Cold vapour leaves the top of one plate heat exchanger and enters the bottom of the next, warmer one. Two such links serve each tester: 240 a year.

Datum: the mouth of the lower socket.

- Upper socket: 120 mm toward the colder exchanger and 172 mm up. Both sockets open forward, bore 10.1 mm, 8 mm deep.
- On one of the two links, a 1.6 mm tube injects liquid from behind. It ends 32 mm forward, 18.1 mm toward the colder side and 26 mm up.
- A lid lies 61 mm forward; foam fills the space round the pipe.
- Liquid and oil must drain to the lower socket.
- Down to about -100 °C; must bear 78 bar without leaking.

Drainage decides the shape. Between the sockets the pipe runs as one straight slope, falling 172 mm over 120 mm, so there is no pocket where oil could settle and freeze.

It is copper tube, 10 × 1 mm, which stays tough in the cold and brazes into the sockets with 0.05 mm all round. Two 90° bends of 20 mm radius lie in one plane, and the ends keep 20 mm straight. The sloping part runs 32 mm forward of the sockets, where the injection tube ends, and leaves 24 mm to the lid.

A 1.7 mm hole in the rear wall takes that tube, whose end reaches the middle of the stream.

I make both links alike. The hole in the link without injection must therefore be plugged and brazed before the leak test: one drawing, at the price of one extra joint.

The part in build123d (millimetres):

```python
"""Return link. The mouth of the lower socket is at (21, 131.8, 90); -y is forward, -x toward the colder exchanger, z up."""

from build123d import *

Y = Vector(0, 1, 0)
Z = Vector(0, 0, 1)
BRAZE = 0.1  # a socket over its pipe


def at(point, axis=Z, x_dir=None):
    return Plane(point, x_dir=x_dir, z_dir=axis).location


THIN = 1.2
SOCKET = 8
HOSE_Z = 90
SUCTION = (10, 8)
CAPILLARY = (1.6, 0.5)
BOX_Y = (72, 208)
PLATES, PORT_X, PORT_RISE, STUB, SPACER = (76, 206, 30), 21, 172, 15, 30
PORT_Y = BOX_Y[1] - THIN - SPACER - PLATES[2] - STUB
PIPE_Y, PORT_TOP = PORT_Y - 32, HOSE_Z + PORT_RISE
STAGE = 120
DRAIN = 15
SEPARATOR_Z = HOSE_Z + 11
INJECT_RISE = SEPARATOR_Z + DRAIN - HOSE_Z
LINK_SLOPE = STAGE / PORT_RISE


def pierce(points, axis, d, reach=6):
    with Locations(*[at(p, axis) for p in points]):
        Cylinder(d / 2, 2 * reach, mode=Mode.SUBTRACT)


def tube(path, size, tapping=()):
    """tapping: (point of the centre line, way out, tube) of each hole for a thin branch."""
    with BuildPart() as swept:
        with BuildSketch(Plane(path @ 0, z_dir=path % 0)):
            Circle(size[0] / 2)
            if size[1]:
                Circle(size[1] / 2, mode=Mode.SUBTRACT)
        sweep(path=path)
        for point, out, (d, _) in tapping:
            pierce([Vector(point) + out * size[0] / 2], out, d + BRAZE, 2)
    part = swept.part
    part.centre_line, part.stock, part.tapping = path, size, tapping
    return part


def pipe(size, *corners, radius=None, tapping=()):
    with BuildLine() as line:
        FilletPolyline(corners, radius=radius or 2 * size[0])
    return tube(line.wire(), size, tapping)


def jumper(size, y, start, *via, end, **more):
    """A pipe between two sockets that open toward -y; its middle lies in the plane y."""
    start, end = Vector(start), Vector(end)
    return pipe(size, start, *[(x, y, z) for x, z in [(start.X, start.Z), *via, (end.X, end.Z)]], end, **more)


INJECTION = [((PORT_X - INJECT_RISE * LINK_SLOPE, PIPE_Y, HOSE_Z + INJECT_RISE), Y, CAPILLARY)]

result = jumper(SUCTION, PIPE_Y, (PORT_X, PORT_Y + SOCKET, HOSE_Z), end=(PORT_X - STAGE, PORT_Y + SOCKET, PORT_TOP), tapping=INJECTION)
```
